A monitor's neck needs a rear cover that also hides the hinge. Datum: the tilt axis. A plane through it falls 39 degrees to the rear; u runs down it, v square to it and upward, x across. In mm.

The front cover, 106 wide, meets yours at about v = 0. The steel bracket's upper face is at v = 6, from u = 12 to 47. M4 heads, 7.6 across and 2.2 high, stand on it at x = ±35.5, u = 31 and 41. The front cover's screw bosses lie under the bracket at x = ±28, u = 18, for 2.9 screws.

Round the axis are washers 16 across and spring coils 16.8 across. The springs' 1.6 legs leave upward at x = ±44.3 and swing through 20 degrees. A cable loom 21 wide goes up through the middle. The head's shell turns round all this and comes within 12.1 of the axis; its arms start at x = ±53.8.

The deck is 32.5 below the axis. 100,000 a year.

The cover carries nothing, so it is a 2 mm ABS shell, moulded and painted. It parts at the seam with the front cover and is drawn square to it.

Its upper end is a hood centred on the tilt axis. As the head's shell turns about the same axis, the gap stays the same at every tilt. An outside radius of 11.4 mm leaves 0.7 mm to the shell, and an inside radius of 9.4 mm leaves 1 mm round the spring coils.

Below the hood a flat back lies on the bracket, from v = 6 to 8. Two 3.4 mm holes take the screws into the front cover's bosses. Four 8.8 mm holes clear the M4 heads, which end almost level with the surface.

The hood is open over 24 mm in the middle for the loom, and has two 3.6 mm slots for the springs' legs. The foot ends 0.4 mm above the deck.

The model, in CadQuery:

```python
"""Neck rear."""

from math import cos, radians, sin, sqrt, tan
import cadquery as cq

WALL, DRAFT = 2, 1
SIDES = (1, -1)
CLEAR = 3.4
DECK_Z = 26
AXIS_Z = 58.5
NECK_W = 106
NECK_SLOPE = 39
NECK_BACK = 8
NECK_FOOT = DECK_Z + 0.4
HOOD_R = 11.4
CABLE_W = 24
NECK_SCREWS = [(s * 28, 18) for s in SIDES]  # x, and down the slope
HINGE_SCREWS = [(s * 35.5, u) for s in SIDES for u in (31, 41)]
WASHER_D = 16
WIRE_D = 1.6
COIL_X = 44.3
WEB_Z = NECK_BACK - WALL


def lean(depth, angle=DRAFT):
    return abs(depth) * tan(radians(angle))


def pad(w, h, tip):
    """A drafted block up from z = 0, w by h at its tip."""
    grow = lean(tip)
    outline = cq.Sketch().rect(w + 2 * grow, h + 2 * grow).vertices().fillet(0.3 + grow)
    return cq.Workplane("XY").placeSketch(outline).extrude(tip, taper=DRAFT)


def neck_back_shape(inset):
    """The sloping back, and a hood round the hinge."""
    r, back = HOOD_R - inset, NECK_BACK - inset
    return (
        cq.Workplane("YZ")
        .moveTo(-r, 0)
        .threePointArc((0, r), (sqrt(r**2 - back**2), back))
        .lineTo(70, back)
        .lineTo(70, 0)
        .close()
        .extrude(NECK_W / 2, both=True)
        .intersect(pad(NECK_W - 2 * inset - 2 * lean(HOOD_R + 1), 150, HOOD_R + 1))
    )


def neck_rear_body():
    slope = radians(NECK_SLOPE)

    def foot(z):
        """How far down the slope the neck's foot is, at height z."""
        return (AXIS_Z - NECK_FOOT + z * cos(slope)) / sin(slope)

    toe = foot(NECK_BACK) - 1.2
    toe_z = NECK_BACK - 1.2 * tan(slope)
    room = (
        cq.Workplane("YZ")
        .polyline([(-20, -1), (foot(-1), -1), (toe, toe_z), (toe, 20), (-20, 20)])
        .close()
        .extrude(NECK_W, both=True)
    )
    return (
        neck_back_shape(0)
        .edges()
        .filter(lambda e: abs(e.Center().x) > 50 and e.Center().z > 1 and e.Center().y < 60)
        .fillet(1)
        .intersect(room)
    )


result = (
    neck_rear_body()
    .cut(neck_back_shape(WALL))
    .cut(cq.Workplane("YZ").circle(WASHER_D / 2 + 0.6).extrude(NECK_W / 2, both=True))
    .cut(pad(CABLE_W, HOOD_R + 4, HOOD_R + 1).translate((0, -HOOD_R / 2, 0)))
)
for s in SIDES:  # slots for the springs' legs
    result = result.cut(
        pad(WIRE_D + 2, HOOD_R + 2, HOOD_R + 1).translate((s * COIL_X, -HOOD_R / 2, 0))
    )
for points, d in ((NECK_SCREWS, CLEAR), (HINGE_SCREWS, 8.8)):
    result = result.cut(
        cq.Workplane("XY", origin=(0, 0, WEB_Z)).pushPoints(points).circle(d / 2).extrude(WALL)
    )
```
